- Upright in the front of a painting machine's welded base. It divides the wide front panel from a narrow service strip on its right.
- Heights are from the floor. It stands on a base rail 95.25 mm deep, with corners of 6 mm radius, whose top is at 190.25, with the front faces flush.
- Above it, a member 47.625 wide and 95.25 deep leans back 10.5°. The two centre lines meet at 684.4.
- The strip's folded edge stands 1 mm off its right face, on washers at the screws. It needs two M5 fixings there, 21 mm behind the front face, at heights of about 264 and 544.
- Load: at most 1 kN down, from the roof, at the top of the leaning member, 178 mm behind this piece's centre line.
- Indoors, with paint mist and solvent wiping.
- 30 a year.

The load is small: 1 kN on about 800 mm² is just over 1 MPa. It acts 178 mm behind the centre line, and if the rest of the frame gave no help, 178 N m on a section modulus of about 19,200 mm³ would add 9 MPa. S235 yields at 235 MPa. The neighbours therefore set the section. I use 47.625 by 95.25 mm S235 tube, which continues the outline of the member above and sits flush on the rail.

The lower end is sawn square. Its front and rear walls stand over the rail's rounded corners, so the weld there fills a groove, 0.8 mm high at the inside of the wall and 6 mm at the outer face. The upper end is mitred at 5.25°, half of the lean, so both cut faces have the same outline and the weld runs round matching edges. On the centre line the piece is 494 mm long.

A 3 mm wall is too thin for a good M5 thread, but it is just within the 0.5 to 3 mm grip of a blind rivet nut. So the right face has two 7 mm holes, drilled in a jig. Powder coating follows after welding, when the seams can be covered too.

The model, in OpenSCAD:

```openscad
// Lower mullion. The origin is where the two centre lines meet, 684.4 above the floor; the front faces -Y.

$fn = 96;
eps = 0.01;

RIVET_NUT_D = 7;
DECK = 680;
LEAN = 10.5;
TUBE = 95.25;
HALF_TUBE = 47.625;
WALL = 3;
CORNER = 6;
FLOOR = 95 + TUBE;  // top of the base rails
MITRE_RISE = TUBE / 2 * tan(LEAN / 2);
KINK_Z = DECK + MITRE_RISE;
PANEL_SCREW_IN = 21;  // from the outer face of a tube
STRIP_SCREWS_Z = [-420, -140];

module rounded_rectangle(width, height, radius) {
    offset(r = radius)
        square([width - 2 * radius, height - 2 * radius], center = true);
}

module tube(width, height, start, end, wall = WALL, radius = CORNER) {
    translate([0, 0, start])
        linear_extrude(height = end - start)
            difference() {
                rounded_rectangle(width, height, radius);
                rounded_rectangle(width - 2 * wall, height - 2 * wall, radius - wall);
            }
}

module rivet_hole() {
    translate([0, 0, -WALL - eps])
        cylinder(d = RIVET_NUT_D, h = WALL + 2 * eps);
}

module flank_taps(width, side, heights) {
    for (z = heights)
        translate([side * width / 2, PANEL_SCREW_IN - TUBE / 2, z])
            rotate([0, side * 90, 0])
                rivet_hole();
}

// The plumb part of a front post, down from the kink.
module leg(width, foot) {
    difference() {
        tube(width, TUBE, foot - KINK_Z, 20);
        rotate([-LEAN / 2, 0, 0])
            translate([-width, -TUBE, 0])
                cube([2 * width, 2 * TUBE, 50]);
    }
}

difference() {
    leg(HALF_TUBE, FLOOR);
    flank_taps(HALF_TUBE, 1, STRIP_SCREWS_Z);
}
```
